A tiller's top gearbox hangs between two side tubes, in the middle of a 1.8 m span. This bracket ties its rear to the frame's rear beam. Heights are from the beam's top face, distances forward from its rear face.

- The beam is 50 mm square steel tube with 6 mm corner radii. Welding to it is allowed.
- The gearbox's rear face is upright, 116 mm wide and 113 mm forward. Two M8 bolts screw into it from behind, 22 mm up, 42 mm each side of the middle.
- Two more bolt heads, 106 mm up, must stay free.
- The side tubes take most of the drive's twist. Allow 1.5 kN up or down at the gearbox face, an estimated fifth of 956 N m on a 124 mm arm.
- A chain post with a foot 15 mm wide is welded on top, from 20 to 70 mm forward.
- Outdoors, in mud; 400 needed yearly.

An upright face and a flat beam top behind it call for a simple L: one strip of 6 mm S235, 116 mm wide like the gearbox face, laser cut, bent once, welded to the beam and painted.

The foot bridges 66 mm from the upright to the flat of the beam. The load bends it with 1,500 × 66 / (116 × 6² / 6) = 142 MPa, under the 235 MPa yield. The foot ends 6 mm short of the beam's rear face, where the corner radius begins, so it lies flat and leaves a ledge for the weld. That weld alone would be prised open by the upward load, with 1,500 × 104 / (116 × 4² / 6) = 504 MPa in a 4 mm throat. So the foot must also be welded to the beam along both sides, over the full 38 mm of flat.

The inside bend radius is 8 mm, 1.3 times the thickness. The two 9 mm holes come within 3.5 mm of the bend and would be pulled out of round if cut in the flat sheet, so they are drilled in a jig after bending. The upright stops 47 mm up, well below the upper bolt heads.

The model, in CadQuery:

```python
"""Bracket.

X runs to the rear and Y up, both from the axis of the tiller's rotor; Z runs across the machine from its middle.
The beam's rear face is at X = 300 and its top face at Y = 290.
"""

from math import cos, radians, sin
import cadquery as cq


def polar(r, angle, start=(0, 0)):
    return (start[0] + r * cos(radians(angle)), start[1] + r * sin(radians(angle)))


CLEAR = {6: 6.6, 8: 9, 10: 11, 12: 13, 16: 17}
GASKET = 1
REAR = 300
TOP = 290
BEAM_R = 6
BRACKET_W, BRACKET_T, BRACKET_R, BRACKET_EDGE = 116, 6, 8, 25
MODULE = 6
TOP_GEAR, ROTOR_GEAR = (16, 0.2), (28, 0.2)
IDLER_GEAR = (38, -0.2)
CASE_LINE = 79.5  # degrees from X to the line from the rotor's axis to the top gearbox's cross shaft
IDLER_V = MODULE * (ROTOR_GEAR[0] + IDLER_GEAR[0]) / 2
CROSS_V = IDLER_V + MODULE * (IDLER_GEAR[0] + TOP_GEAR[0]) / 2
CROSS = polar(CROSS_V, CASE_LINE)
BOX_REAR = 112
CAP_T = 8
CAP_PITCH = 42
CAP_FACE = BOX_REAR + GASKET + CAP_T


def strip(points, t, r, width):
    """Bent strip along z, from the corners of its middle line."""
    (x, top), (_, y), (end, _) = points
    h = t / 2
    return (
        cq.Workplane("XY")
        .polyline([(x - h, top), (x - h, y - h), (end, y - h), (end, y + h), (x + h, y + h), (x + h, top)])
        .close()
        .extrude(width / 2, both=True)
        .edges(cq.selectors.NearestToPointSelector((x + h, y + h, 0)))
        .fillet(r)
        .edges(cq.selectors.NearestToPointSelector((x - h, y - h, 0)))
        .fillet(r + t)
    )


BRACKET_HOLES = [(CROSS[1] - CAP_PITCH, s * CAP_PITCH) for s in (1, -1)]

y, z = CROSS[0] + CAP_FACE + BRACKET_T / 2, TOP + BRACKET_T / 2
bracket = strip(
    [(y, CROSS[1] - CAP_PITCH + BRACKET_EDGE), (y, z), (REAR - BEAM_R, z)],
    BRACKET_T, BRACKET_R, BRACKET_W,
)
bracket = bracket.cut(
    cq.Workplane("YZ", origin=(y, 0, 0))
    .pushPoints(BRACKET_HOLES)
    .circle(CLEAR[8] / 2)
    .extrude(BRACKET_T, both=True)
)

result = bracket
```
